A contact finger, one of 64 in a ring, joins two round conductors. Radii are from the ring's axis, heights from the underside of the lower guide ring.

- Current: 49 A continuous, 625 A for 4 s, 1.56 kA peak.
- Contact arm: radius 54.5 mm, with a groove from height 4.5 to 12.5 mm, floor radius 53 mm. The arm ends at height 18.5 mm. The finger hooks in and must resist axial thrust both ways.
- Fixed contact: radius 54.5 mm, up to 1.5 mm off centre, enters from above and travels 25 mm past the line of contact.
- Lower guide: heights 0 to 1.5 mm, slot root at radius 59 mm.
- Upper guide: heights 36.7 to 38.2 mm, bore radius 57 mm, slot from radius 61 to 76.8 mm. The finger's head passes through this slot at assembly, and the guide must hold the finger lengthwise even when it is opened over the arm.
- Two fingers share each 6.4 mm slot.
- Four springs, 6.5 mm coils centred at radius 70.4 mm, at heights 6.2, 14.2, 42.7 and 50.4 mm, each press inward with about 11 N.
- 768,000 a year.

Every function lies in one flat profile, so the finger is blanked from 3 mm half-hard ETP copper, then tumbled and silver plated. Two make 6 mm in the 6.4 mm slot.

The lobe is drawn at radius 53 mm. On the arm, the groove's floor holds the tooth 1.5 mm out, so the finger tips on the upper guide and the lobe rests at about 52.5 mm. The fixed contact then lifts it about 2 mm. A 45° lead-in takes the off-centre nose. From lobe to tooth there are 36 mm, which hold the 25 mm of travel and the end of the arm.

The tooth is 7.5 mm high, at radius 51.5 mm, with square flanks that thrust cannot cam out of the groove. Clearing the arm takes just over 3 mm of opening. The notch over the upper guide is 5 mm deep, so the guide still holds the finger then.

The head is 15.5 mm wide and passes the 15.8 mm slot. Round seats, 1.3 mm deep, keep the springs at their heights.

The waist is 12.5 mm wide. The narrowest section, between notch and seat, is about 21 mm²: 49/21 = 2.3 A/mm².

CAD program (FreeCAD, mm):

```python
"""Finger. Inside: heel, tooth, a notch for the upper ring, lobe and lead-in. Outside: four spring seats.
The tooth's flanks are square, since a ramp would climb out of the arm's groove under the racking thrust.
Here z starts at the finger's lower end, 2 mm below the underside of the lower guide ring."""

from math import radians, sin, sqrt, tan
import FreeCAD as App
import Part
from FreeCAD import Vector

FINGER_T, FINGER_L = 3, 58.5
BACK_R, WAIST_R = 68.5, 56
LOBE_BORE = 106
LOBE_Z, LOBE_ROUND, LEAD_IN = 50, 4.5, 45
CROWN_ROUND, END_ROUND, CORNER_ROUND = 8, 2.5, 0.5
NOTCH_W = 2.6
TOOTH_TOP_Z, HEEL_ROUND = 14, 1.5
TOOTH_FOOT_Z, TOOTH_BORE = 6.5, 103
SHEET = 1.5
UPPER_Z = 38.7
UPPER_ROOT_R, LOWER_ROOT_R = 61, 59  # the slot roots on which notch (5 deep) and heel rest
COIL_D = 6.5
OVER_SPRINGS = 147
GARTER_R = (OVER_SPRINGS - COIL_D) / 2
PRELOAD = 0.2
SEAT_ZS = [52.4, 44.7, 16.2, 8.2]


def edges_at(shape, points):
    """The edges across the finger's thickness at the given (r, z) points."""
    mids = [Vector(r, -FINGER_T / 2, z) for r, z in points]
    return [e for e in shape.Edges if any((e.CenterOfMass - m).Length < 1e-3 for m in mids)]


slope = tan(radians(LEAD_IN))
apex = LOBE_BORE / 2 + LOBE_ROUND - LOBE_ROUND / sin(radians(LEAD_IN))
corners = [(BACK_R, 0, END_ROUND),
           (BACK_R, FINGER_L, END_ROUND),
           (apex + (FINGER_L - LOBE_Z) / slope, FINGER_L, CROWN_ROUND),
           (apex, LOBE_Z, LOBE_ROUND),
           (WAIST_R, LOBE_Z - (WAIST_R - apex) * slope, END_ROUND),
           (WAIST_R, TOOTH_TOP_Z, HEEL_ROUND),
           (TOOTH_BORE / 2, TOOTH_TOP_Z, CORNER_ROUND),
           (TOOTH_BORE / 2, TOOTH_FOOT_Z, CORNER_ROUND),
           (LOWER_ROOT_R, TOOTH_FOOT_Z, HEEL_ROUND),
           (LOWER_ROOT_R, 0, HEEL_ROUND)]
points = [Vector(r, 0, z) for r, z, _ in corners]
profile = Part.Face(Part.makePolygon(points + points[:1]))
finger = profile.extrude(Vector(0, -FINGER_T, 0))
for r, z, radius in corners:
    finger = finger.makeFillet(radius, edges_at(finger, [(r, z)]))

notch_z = UPPER_Z + SHEET / 2 - NOTCH_W / 2
notch = Part.makeBox(UPPER_ROOT_R, FINGER_T, NOTCH_W, Vector(0, -FINGER_T, notch_z))
seat_r = GARTER_R + PRELOAD
seats = [Part.makeCylinder(COIL_D / 2, FINGER_T, Vector(seat_r, -FINGER_T, z), Vector(0, 1, 0))
         for z in SEAT_ZS]
for tool in [notch] + seats:
    finger = finger.cut(tool)
finger = finger.removeSplitter()

half_mouth = sqrt((COIL_D / 2) ** 2 - (seat_r - BACK_R) ** 2)
sharp = [(r, z) for r in (WAIST_R, UPPER_ROOT_R) for z in (notch_z, notch_z + NOTCH_W)]
sharp += [(BACK_R, z + side * half_mouth) for z in SEAT_ZS for side in (-1, 1)]
finger = finger.makeFillet(CORNER_ROUND, edges_at(finger, sharp))

result = finger
Part.show(result)
```
